- Holds a video and telemetry radio upright at the tail of a drone.
- Datum: on the lower hub plate's top face, under the radio's back face; z up, y toward the tail.
- Hub plate: 88 mm wide here, ending at y = 0, with two 3.4 mm holes at x = ±25, y = -16.
- Radio: 88 mm wide, from z = 5 to 60, 110 g, with two 5 g antennas. It has M3 threads at x = ±30, z = 45 and gives off up to 8 W.
- Its three leads, each 3 mm thick, come through in a bunch at x = 0, z = 17.5.
- The upper hub plate's edge is at y = -10, from z = 35 to 38.
- Vibration up to 133 Hz from the blades.
- One per aircraft, 200 a year.

One bent sheet gives both a foot for the hub plate and a flat back for the radio. I cut it by laser from 4 mm 5052-H32 and bend it once, at an inside radius of 6 mm, as a tighter bend may crack at this thickness. Aluminium also spreads the radio's 8 W.

Stiffness sets the thickness. The radio's middle is 32.5 mm up and the foot's screws are 16 mm in. With 88 mm of width, the 4 mm sheet gives about 1,150 N/mm. The radio and its antennas weigh 0.12 kg, but the upright's own 82 g swings too, and its top moves about three times as far as the radio's middle. With the radio's turning, all this acts like 0.42 kg at that height, so it swings near 260 Hz if the hub plate is rigid. That is nearly twice the blades' 133 Hz. A 2.5 mm sheet would give only about 280 N/mm and swing near 150 Hz, little more than a tenth above the blades. The plate's own flex lowers either figure, so a vibration test must show whether the panel stays clear of the blades' 133 Hz. The bend ends 2.5 mm below the leads' hole and 4.3 mm from the foot's two, near enough to pull them out of round, so I drill these three after bending.

The foot is 24 mm deep, which leaves 8 mm behind the screws. The upright is 6 mm from the upper hub plate, so the two can't rattle together. A 10 mm hole lets the three leads through. Its edge is bare metal, on which they would chafe, so I shrink a sleeve with a 1 mm wall on them there; the bunch is then 8.5 mm thick and still passes. The screw holes are 3.4 mm, for M3. The panel is 87 mm high, and its upper corners are rounded to 2 mm.

The model, in CadQuery:

```python
"""Tail panel. The origin is on the bottom plate, under the panel's outer face."""

import cadquery as cq

HUB_GAP = 35
TAIL_W, TAIL_Y = 88, 200
M3_CLEAR = 3.4
PANEL_T, PANEL_BEND, PANEL_H, PANEL_FOOT, PANEL_WAY = 4, 6, 87, 24, 10      # the leads pass the way in a shrunk sleeve
PANEL_SCREWS = [(s * 25, 184) for s in (1, -1)]
RADIO_SCREWS = [(s * 30, 45) for s in (1, -1)]

t, r = PANEL_T, PANEL_BEND
panel = (
    cq.Workplane("YZ")
    .moveTo(-PANEL_FOOT, 0)
    .lineTo(-(r + t), 0)
    .tangentArcPoint((0, r + t), relative=False)
    .lineTo(0, PANEL_H)
    .lineTo(-t, PANEL_H)
    .lineTo(-t, t + r)
    .tangentArcPoint((-(t + r), t), relative=False)
    .lineTo(-PANEL_FOOT, t)
    .close()
    .extrude(TAIL_W / 2, both=True)
    .edges("|Y and >Z")
    .fillet(2)
)

# drilled after bending, like the leads' way
panel = (
    panel
    .copyWorkplane(cq.Workplane("XY"))
    .pushPoints([(x, y - TAIL_Y) for x, y in PANEL_SCREWS])
    .circle(M3_CLEAR / 2)
    .cutBlind(t)
    .copyWorkplane(cq.Workplane("XZ"))
    .pushPoints(RADIO_SCREWS)
    .circle(M3_CLEAR / 2)
    .cutBlind(t)
    .copyWorkplane(cq.Workplane("XZ"))
    .pushPoints([(0, HUB_GAP / 2)])
    .circle(PANEL_WAY / 2)
    .cutBlind(t)
)

result = panel
```
